Six identical posts hold a robot's upper deck 123 mm above its bottom plate, so we need 1,800 a year. The plate is 5 mm thick and the deck 3 mm, both steel. Each post sits between them over a 9 mm hole at either end, and M8 x 20 screws come in from both sides.

Together the posts carry about 55 kg of machine and goods. Two of them have a second job: when the front bumper is pushed right in, its slide strikes them from the side, 46.5 mm above the bottom plate. Count on 1,000 N on one post, from the loaded robot bumping a door frame at docking speed. All six should be the same height, or the deck will be pulled out of flat.

At 1,800 a year the post should be as plain as possible, so it is a length of bright round bar with both ends faced and tapped. Free-cutting steel suits the two threads, and zinc plating protects it.

The side blow sets the strength. Taken as a beam resting on its ends, the post sees 1,000 x 46.5 x 76.5 / 123 = 28,900 N mm. A 20 mm bar has a section modulus of 785 mm³, so the stress is 37 MPa, low for this steel. The same 20 mm gives a broad seat round the 9 mm holes, which helps keep the deck square to the posts.

The length is 123 mm, and facing both ends is what makes the six match. The M8 threads are 20 mm deep. A 20 mm screw reaches 15 mm in through the plate and 17 mm through the deck, so neither bottoms. A 0.5 mm chamfer takes the burr off each end.

The part in FreeCAD (millimetres):

```python
"""Lower post."""

import FreeCAD as App
import Part
from FreeCAD import Vector

PLATE_Z = 68
PLATE_T = 5
DECK_Z = 196
LOWER_POST_D = 20
PLATE_TOP = PLATE_Z + PLATE_T
UPSIDE_DOWN = App.Placement(Vector(0, 0, 0), App.Rotation(Vector(1, 0, 0), 180))
PITCH = {3: 0.5, 4: 0.7, 5: 0.8, 6: 1, 8: 1.25}
POST_THREAD = 20


def tapped(size, depth):
    """A blind thread, from z = 0 down, with the drilled hole under it."""
    drilled = depth + 3 * PITCH[size]
    hole = Part.makeCylinder(size / 2, depth, Vector(0, 0, -depth))
    drill = Part.makeCylinder(round(size - PITCH[size], 1) / 2, drilled, Vector(0, 0, -drilled))
    return hole.fuse(drill).removeSplitter()


diameter = LOWER_POST_D
length = DECK_Z - PLATE_TOP
thread = 8
depth = POST_THREAD

post = Part.makeCylinder(diameter / 2, length)
post = post.makeChamfer(0.5, [e for e in post.Edges if isinstance(e.Curve, Part.Circle)])
hole = tapped(thread, depth)
post = post.cut(hole.translated(Vector(0, 0, length)))
post = post.cut(hole.transformed(UPSIDE_DOWN.toMatrix()))

result = post
Part.show(result)
```
